A drone's satellite antenna needs a weather cover on the flat roof of the fuselage. Heights are from that roof, radii from the antenna's axis.

- The antenna's circuit board is round, 29 mm across and 1 mm thick, with its upper face at 11 mm. This part must hold it, level and centred.
- On the board sits a ceramic antenna 18 × 18 mm, 8 mm high, with 3 mm corner radii.
- The roof has a 29 mm hole under the board for its wires.
- A 7 mm lamp stands 24 mm ahead of the axis and must stay uncovered.
- Nothing conductive may cover the antenna.
- Sun, rain and the airflow of flight; the joint with the roof must not leak.
- 4,000 a year, as light as practical.

Radio waves must pass, which rules out metal and carbon-filled plastic. ASA lets them through and stands sunlight without paint.

The dome is 35 mm across at the foot. It covers the 29 mm hole with a rim to bond to the roof, and ends 3 mm short of the lamp. At 26 mm high with a 1.4 mm top, it leaves 5.6 mm of air above the antenna. The sides lean 6°, which frees the moulding and sheds water, and a 5 mm radius rounds the top edge.

Eight thin ribs inside end 11 mm above the roof. The board is pushed up against them and bonded, so they set its height and level. They reach in to a radius of about 12.3 mm, while the antenna's rounded corners reach 11.5 mm. Each rib narrows from 1.5 mm at the top to 1.2 mm at the board. That is about as thick as the 1.4 mm wall, where some 60% of it is the usual limit, so the sides will show sink marks over the ribs. Before the mould is cut, the ribs must be thinned to 0.8 mm at the top, which leaves 0.5 mm at the board and saves weight too.

The model, in CadQuery:

```python
"""Antenna dome."""

from math import radians, tan
import cadquery as cq

DOME_D = 35
DOME_H = 26


def slope(angle):
    return tan(radians(angle))


def turned(profile):
    """A profile of (r, z) corners, revolved about z."""
    return cq.Workplane("XZ").polyline(profile).close().revolve(360, (0, 0), (0, 1))


top, ledge = DOME_D / 2 - DOME_H * slope(6), 11
dome = turned([(0, 0), (DOME_D / 2, 0), (top, DOME_H), (0, DOME_H)]).faces(">Z").edges().fillet(5)
hollow = (
    turned([(0, 0), (DOME_D / 2 - 1.4, 0), (top - 1.25, DOME_H - 1.4), (0, DOME_H - 1.4)])
    .faces(">Z").edges().fillet(3.6)
)
dome = dome.cut(hollow)

# the satellite board seats on eight ribs
foot = 0.75 - (DOME_H - ledge) * slope(0.5)
drafted = (
    cq.Workplane("YZ").workplane(offset=10)
    .polyline([(-foot, ledge), (foot, ledge), (0.75, DOME_H), (-0.75, DOME_H)]).close()
    .extrude(10)
)
rib = (
    cq.Workplane("XZ")
    .polyline([(12.6, ledge), (15.6, ledge), (14.3, DOME_H - 4), (12.3, DOME_H - 1.6)]).close()
    .extrude(1, both=True)
    .intersect(drafted)
)
for k in range(8):
    dome = dome.union(rib.rotate((0, 0, 0), (0, 0, 1), k * 45))

result = dome
```
